An upright piece on the middle line of a robot's camera head carries the tilt servo, and is what pupils grip to lift the robot. Datum: the pan axis at the head base's top face; x to the rear, y up.

- Head base: 3 mm thick, with a 3.25 mm slot from x = −23.1 to 9.6. M3 screws come from below at x = −27.5 and 13.
- The pan servo stands on the datum in the piece's way: 12.2 mm wide along x, centred, 21 mm high.
- Tilt servo: axis at x = −12.5, y = 13, across the head. Case 22.8 × 12.2 mm, longer end down, M2 ear holes at y = 21.6 and −6.2.
- In the piece's plane the camera's parts swing round the tilt axis, ahead and above, no nearer than 27 mm.
- A fixed deck lies at y = −12.5. The pan servo's horn is fixed on it: its hub, 7 mm across, stands up to y = −8.5, its arm up to y = −11 and out to 16.5 mm from the pan axis; 7 mm from that axis the tip of its screw stands up to y = −9.5.
- Lifting load: 7.8 N.
- 3,000 a year, from a shop that cuts plastic sheet.

Two servos cross in this plane, so the fin is a plate with openings for both, laser-cut from 3 mm acrylic. A notch 12.7 mm wide and 21.25 mm high sets it astride the pan servo. The tilt servo's window runs into that notch, so the front and rear halves join only above the servos.

That bridge is the weakest section. Over the upper ear hole 6.7 mm remain. If a pupil holds the front half and only the rear screw carries, 7.8 N × 25.5 mm = 199 N mm, and 199 / 22.4 = 8.9 MPa.

The tilt servo's lower ear lies below the base's top, so a tongue reaches down through the slot to y = −9.2 to hold it. It stays 3.3 mm above the deck and 1.8 mm above the arm of the pan servo's horn. Its rear end, 8.5 mm from the pan axis, passes outside the horn's hub and screw.

T-slots for M3 nuts take the two screws. The front corners keep within 25.6 mm of the tilt axis, clear of the camera. The tail runs 49 mm back, with a blunt tip.

The model, in CadQuery:

```python
"""Fin. From the pan axis on top of the head base: x to the rear, y up."""

import cadquery as cq

T = 3  # cast acrylic, all plates
PLAY = 0.25  # here the gap over the pan servo; a tab has as much in its slot, as the sheet is bought to 3 +-0.15
M2_HOLE = 2.2
M3_HOLE = 3.2
SLOT_DEPTH, NUT_SEAT = 8, 3.2  # T-slot: its depth, and the shoulder that the nut bears on
NUT_SLOT = (5.7, 2.6)
SERVO_L = 22.8
SERVO_W = 12.2
SERVO_DOWN = 18.5
SERVO_END = 6.1  # output's axis from the nearer end
SERVO_MID = SERVO_L / 2 - SERVO_END
EAR_T = 2.5
EAR_PITCH = 27.8
SERVO_WINDOW = (SERVO_L + 0.5, SERVO_W + 0.5)
TILT_Y, TILT_Z = -12.5, 13
FIN_TOP = [(24, 0), (50, 26.5), (17.5, 25.5), (12.5, 30.5), (-21.5, 29), (-34.5, 15.5), (-34.5, 0)]
FIN_SCREWS = (-27.5, 13)
FIN_TONGUE, FIN_TAB = (-23, -8.5, -9.2), 9.5  # the tongue carries the tilt servo's lower ear


def t_slot(points):
    """Slots for an M3 screw and its nut; they run up from an edge at the points."""
    screw = cq.Workplane("XY").pushPoints(points).box(M3_HOLE, SLOT_DEPTH, T, centered=(True, False, True))
    nut = (
        cq.Workplane("XY", origin=(0, NUT_SEAT, 0))
        .pushPoints(points)
        .box(*NUT_SLOT, T, centered=(True, False, True))
    )
    return screw.union(nut)


def servo_seat(x, y):
    """Window for an upright servo whose output lies at x, y; the ear holes open into it."""
    middle = cq.Workplane("XY", origin=(x, y - SERVO_MID, 0))
    window = middle.rect(SERVO_WINDOW[1], SERVO_WINDOW[0]).extrude(T, both=True)
    ears = middle.slot2D(EAR_PITCH + M2_HOLE, M2_HOLE, 90).extrude(T, both=True)
    return window.union(ears)


front, rear, bottom = FIN_TONGUE
under = [(front, 0), (front, bottom + 2), (front + 2, bottom), (rear, bottom), (rear, -T), (FIN_TAB, -T), (FIN_TAB, 0)]
pan_top = SERVO_DOWN + EAR_T + PLAY

fin = (
    cq.Workplane("XY")
    .polyline(FIN_TOP + under)
    .close()
    .extrude(T / 2, both=True)
    .edges("|Z")
    .edges(">X")
    .fillet(0.8)  # the tip is blunt
)
fin = fin.cut(servo_seat(TILT_Y, TILT_Z))
fin = fin.cut(
    cq.Workplane("XY", origin=(0, -T, 0)).box(SERVO_WINDOW[1], pan_top + T, T, centered=(True, False, True))
)  # astride the pan servo
fin = fin.cut(t_slot([(y, 0) for y in FIN_SCREWS]))

result = fin
```
